- Holds a removable table top down on its frame, yet lets the two shift by up to 2 mm either way as the humidity changes.
- Datum: the top's underside, and the inner face of the apron beside it.
- The apron has a groove 8.5 mm high and 14 mm deep, whose upper side lies 10 mm below the top.
- The top is 23 mm thick with a polished upper face. Its pilot hole is 2.8 mm wide and 17 mm deep, 25 mm from the apron.
- Must draw the top down tight, and come off with a screwdriver.
- The 52.5 kg table may be lifted by its top, with as few as six of these sharing the load: about 86 N each.
- 960 a year.

It works as a small clamp with a screw between two bearing points. One end is a tongue in the groove, the other a 6 mm wide heel against the top. Between them the upper face is relieved by 0.5 mm, so the screw pulls on both ends and the block can't rest on its middle.

The block is mahogany, 50 x 30 x 18 mm. Its tongue is 8 mm thick and 14 mm long, with the grain running along it so that it doesn't snap off. The shoulder stands 7 mm from the apron, so 7 mm of tongue is engaged, and at least 5 mm remains after a 2 mm shift.

A 4 x 35 mm screw passes through a countersunk 4.5 mm hole and stops 6 mm below the polished face. Buttons are sawn from strip, then rebated and drilled.

The model, in FreeCAD:

```python
"""Button. It bears with its heel on the top and its tongue in the groove, so the screw between them pulls the top down tight."""

import FreeCAD as App
import Part
from FreeCAD import Vector

GROOVE_DOWN = 10
BUTTON_L = 50
BUTTON_W = 30
BUTTON_T = 18
TONGUE_L = 14
BUTTON_BODY = BUTTON_L - TONGUE_L
HEEL_L, RELIEF = 6, 0.5
BUTTON_SCREW = (4, 35, 4.5, 2.8)

# Side profile, with the screw on the Z axis in the middle of the body
profile = [
    (-BUTTON_BODY / 2, -BUTTON_T),
    (BUTTON_BODY / 2 + TONGUE_L, -BUTTON_T),
    (BUTTON_BODY / 2 + TONGUE_L, -GROOVE_DOWN),
    (BUTTON_BODY / 2, -GROOVE_DOWN),
    (BUTTON_BODY / 2, -RELIEF),
    (-BUTTON_BODY / 2 + HEEL_L, -RELIEF),
    (-BUTTON_BODY / 2 + HEEL_L, 0),
    (-BUTTON_BODY / 2, 0),
]

points = [Vector(x, -BUTTON_W / 2, z) for x, z in profile]
button = Part.Face(Part.makePolygon(points + points[:1])).extrude(Vector(0, BUTTON_W, 0))

# Screw hole, with a 90 degree countersink in the underside
underside = Vector(0, 0, -BUTTON_T)
button = button.cut(Part.makeCylinder(BUTTON_SCREW[2] / 2, BUTTON_T, underside))
button = button.cut(Part.makeCone(BUTTON_SCREW[0], 0, BUTTON_SCREW[0], underside))

result = button
Part.show(result)
```
